Each circuit breaker has a pair of lower links, which pass the push and the pull of its spring-driven toggle to the crossbar that carries the contacts. That makes 200,000 a year.

A link joins two parallel pins, 17.4 mm apart: the toggle's knee pin, with a 3 mm end, and the crossbar's link pin, 2.95 mm in diameter. It turns on both. Sideways it runs between a shoulder on the knee pin, 11 mm from the mid-plane, and a fixed side plate at 12.7 mm.

Closed, three contacts press back with 7.4 N each, 50 mm from the crossbar's axis. The links act at 15.5 mm, so together they carry 3 × 7.4 × 50/15.5 = 72 N. A short circuit that throws the contact arms open compresses their springs from 21 to 43 N and roughly doubles this, to 147 N for the pair.

To open the contacts, the toggle's two springs pull the crossbar back through the same links. At OFF the links carry 0.38 of the springs' pull. The springs are 7.8 mm across, of 1.3 mm wire; even at 1,000 N/mm² in the wire they give 2 × π × 1.3³ × 1000/(8 × 6.5) = 265 N, so the pair of links then holds 0.38 × 265 = 101 N.

The pins are greased; the air is dry and at up to 40 °C. Life is 10,000 operations.

A flat strip with two holes is enough, since the link only carries a push or a pull between two pins. It is pierced and blanked from 1.5 mm DC01 sheet and zinc plated.

The hole centres are 17.4 mm apart. The holes are 3.1 and 3.05 mm, which gives each pin 0.1 mm of play. The strip is 8 mm wide and 25.4 mm long, with corners of 3.5 mm radius. That leaves 2.45 mm of steel beside the larger hole, more than the sheet's thickness, so the punch does not distort it.

Half of 147 N is about 73 N. Across the larger hole the section is (8 − 3.1) × 1.5 = 7.35 mm², so the stress is only 10 N/mm² and soft steel will do.

At 1.5 mm thick, the link has 0.2 mm of play between the knee pin's shoulder and the side plate. The plate keeps it on its pins, so it needs no clip or riveted end. The same blank serves both sides.

The model, in FreeCAD:

```python
"""Lower link. The origin is the centre of the knee pin's hole, halfway through the sheet, not on the breaker's mid-plane; x runs to the link pin's hole."""

import FreeCAD as App
import Part
from FreeCAD import Vector

WIDTH = 104.9
LOWER_L = 17.4
LINK_W = 8
STEEL_T = 1.5
PLAY = 0.1
NECK_D = 3
LINK_PIN_D = 2.95


def rod(point, d, length, y=0):
    """A cylinder along y through (x, z)."""
    x, z = point
    return Part.makeCylinder(d / 2, length, Vector(x, y - length / 2, z), Vector(0, 1, 0))


def link(length, t):
    blank = Part.makeBox(length + LINK_W, t, LINK_W, Vector(-LINK_W / 2, -t / 2, -LINK_W / 2))
    corners = [e for e in blank.Edges if abs(e.tangentAt(e.FirstParameter).y) > 0.9]
    return blank.makeFillet(LINK_W / 2 - 0.5, corners)


LOWER_HOLES = [((0, 0), NECK_D + PLAY), ((LOWER_L, 0), LINK_PIN_D + PLAY)]

blank = link(LOWER_L, STEEL_T)
for point, d in LOWER_HOLES:
    blank = blank.cut(rod(point, d, WIDTH))

result = blank
Part.show(result)
```
